On a robot's leg joint, a servo turns one arm of a U-bracket, and this part carries the other arm so that it swings freely, ±90°, on a fixed stub on the servo's far side. Measured from the arm's inner face toward the servo, the 4.85 mm stub ends at 0.4 mm and a fixed 10.4 mm neck begins at 3.3 mm; an M3 pan-head screw (head 5.6 mm) goes into the stub's end. The arm is 20 mm wide with a round end, a 7.5 mm bore and four M3 clearance holes on a 14 mm circle. It puts up to 61 N across the stub, the bracket's width varies by a few tenths from bending, and 12 are needed a year.

The bracket's width isn't exact, so this side must float along the stub while it carries load across it. I turn a 3 mm disc from 6061, 20 mm across to match the arm, with a 5 mm bore that runs straight on the stub.

A recess 6.5 mm wide and 0.7 mm deep takes the screw head. The head clamps on the stub's end, 0.3 mm above the recess floor, and the neck lies 0.3 mm below the disc. The disc can therefore move 0.3 mm each way and is never pinched.

About 2 mm of plain bore is left to bear: 61 N / (2 × 4.85 mm) is 6.3 MPa, which is low for a slow swing. Four M3 threads on the 14 mm circle go right through, so the arm's screws need no nuts behind the disc, where there is no room. The edges have 0.3 mm chamfers, and the one at the bore helps the disc onto the stub.

The part in CadQuery (millimetres):

```python
"""Idler disc."""

from math import cos, radians, sin
import cadquery as cq

LEAD_IN = 0.3  # chamfer on the disc's outer edges and the bore's mouth toward the servo
PATTERN_D = 14
STUB_D = 5
DISC_D = 20
IDLER_T = 3
IDLER_RECESS_D = 6.5
IDLER_RECESS = 0.7


def pattern(start=45, count=4, at=(0, 0)):
    """Holes of the servo disc pattern, a quarter turn apart."""
    return [(at[0] + PATTERN_D / 2 * cos(radians(start + 90 * i)), at[1] + PATTERN_D / 2 * sin(radians(start + 90 * i))) for i in range(count)]


disc = (
    cq.Workplane("XY")
    .circle(DISC_D / 2)
    .extrude(-IDLER_T)
    .edges("%CIRCLE")
    .chamfer(LEAD_IN)
    .faces(">Z")
    .workplane(origin=(0, 0, 0))
    .cboreHole(STUB_D, IDLER_RECESS_D, IDLER_RECESS)
    .faces("<Z")
    .edges(cq.selectors.RadiusNthSelector(0))
    .chamfer(LEAD_IN)
    .faces(">Z")
    .workplane(origin=(0, 0, 0))
    .pushPoints(pattern())
    .hole(3)  # M3
)

result = disc
```
